Design the front closure of a dry electronics tube that works under 0.5 m of water. z = 0 is the face that presses on a sponge gasket, z pointing into the tube; mm.

- Tube sleeve: mouth at z 1.8, 55 outside; seal bore 51.4 to z 13.8, then M48 x 1.5 to z 23.8.
- Gasket: 51.2 inside, 55 outside.
- Outside, a frame's face lies at z -8.5. Its two upright cheeks, 50.4 apart, reach in to z -3.5 and must keep the tube from turning.
- Leads, as (left, up) from the axis: 2.5 mm at (8, -11), (-8, -11), (-13.5, 4), (-6, 10) and (10, 9); 1.5 mm at (8, 1). They must be sealed in.
- An electronics tray hangs on the inner end at z 23.3, by two 2.2 mm tapping screws at (±9, 17.7), 7 mm deep.
- It is seldom opened, but must come apart for repair. Two a year.

Water presses on the 51.4 mm bore with only 4.9 kPa, or 10 N, so sealing decides the shape. I turn a screw plug from PVC, to which potting epoxy bonds well, and then mill and drill it.

Two O-rings of 2 mm cord sit in grooves 48 mm across and 2.7 mm wide. The 1.7 mm left to the bore squeezes them 15%. Two suit a joint that is seldom opened. The spigot ends at z = 13.8, where its shoulder meets the step before the thread and sets the gasket's squeeze.

The inner end is hollowed to 34 mm across, down to an 8.5 mm web. The leads pass the web, and the hollow holds the epoxy round them. The ring left outside takes the tray's screws in 1.7 mm pilot holes.

Two flats, 50 mm apart and 5 mm long, fit between the frame's cheeks. They also take a spanner.

The part in OpenSCAD (millimetres):

```openscad
// Bulkhead.

$fn = 192;
eps = 0.01;

TAPPING_PILOT = 1.7;
TUBE_D = 50;
SEAL_BORE_L = 12;
CLOSURE_THREAD = 48;
CLOSURE_THREAD_L = 10;
GASKET_GAP = 1.8;
GROOVE_W = 2.7;
SPIGOT_D = 51.2;
GROOVE_D = 48;
BULKHEAD_GROOVES = [3.7, 8.4];
SPIGOT_L = GASKET_GAP + SEAL_BORE_L;  // its shoulder is the closure's stop
RELIEF_D = 45.8;
RELIEF_W = 2.7;
PLUG_L = SPIGOT_L + CLOSURE_THREAD_L - 0.5;
CAP_RECESS_D = 34;
BULKHEAD_D = 54;
BULKHEAD_T = 8.2;
BULKHEAD_RECESS_L = 23;
// for a spanner; between the lift frame's cheeks they set the tube upright
BULKHEAD_AF = 50;
BULKHEAD_FLAT_L = 5;
TRAY_SCREWS = [[9, 17.7], [-9, 17.7]];
TRAY_PILOT_L = 8.5;
MOTOR_LEAD = 2.5;
SERVO_LEAD = 2.5;
LAMP_LEAD = 2.5;
COAX = 1.5;
// left and up from the tube's axis, and size
ENTRIES = [
    [8, -11, MOTOR_LEAD],    // left motor
    [-8, -11, MOTOR_LEAD],   // right motor
    [-13.5, 4, SERVO_LEAD],  // lift servo
    [-6, 10, SERVO_LEAD],    // jaw servo
    [10, 9, LAMP_LEAD],      // lamp
    [8, 1, COAX]             // aerial
];

// A screw plug with its O-ring grooves. z = 0 is the gasket's face.
module closure(flange_d, flange_t, recess_l, grooves) {
    flange = flange_d / 2;
    spigot = SPIGOT_D / 2;
    thread = CLOSURE_THREAD / 2;
    recess = CAP_RECESS_D / 2;

    rotate_extrude()
        difference() {
            polygon([
                [0, -flange_t],
                [flange - 0.8, -flange_t],
                [flange, 0.8 - flange_t],
                [flange, 0],
                [spigot, 0],
                [spigot, SPIGOT_L - 0.5],
                [spigot - 0.5, SPIGOT_L],
                [thread, SPIGOT_L],
                [thread, PLUG_L - 1],
                [thread - 1, PLUG_L],
                [recess, PLUG_L],
                [recess, PLUG_L - recess_l],
                [0, PLUG_L - recess_l]
            ]);
            for (z = grooves)
                translate([GROOVE_D / 2, z])
                    square([spigot + 1 - GROOVE_D / 2, GROOVE_W]);
            translate([RELIEF_D / 2, SPIGOT_L])
                square([spigot + 1 - RELIEF_D / 2, RELIEF_W]);
        }
}

// Two flats on a round piece that stands on z, facing its y.
module flats(across, z0, z1) {
    for (a = [0, 180])
        rotate(a)
            translate([-TUBE_D, across / 2, z0 - eps])
                cube([2 * TUBE_D, TUBE_D - across / 2, z1 - z0 + eps]);
}

// The bulkhead's x points up, its y to the left.
module entry_holes(z, depth) {
    for (e = ENTRIES)
        translate([e[1], e[0], z - eps])
            cylinder(d = e[2], h = depth + 2 * eps);
}

module tray_pilots() {
    for (p = TRAY_SCREWS)
        translate([p[1], p[0], PLUG_L - TRAY_PILOT_L])
            cylinder(d = TAPPING_PILOT, h = TRAY_PILOT_L + eps);
}

difference() {
    closure(BULKHEAD_D, BULKHEAD_T, BULKHEAD_RECESS_L, BULKHEAD_GROOVES);
    flats(BULKHEAD_AF, -BULKHEAD_T, BULKHEAD_FLAT_L - BULKHEAD_T);
    entry_holes(-BULKHEAD_T, BULKHEAD_T + PLUG_L - BULKHEAD_RECESS_L);
    tray_pilots();
}
```
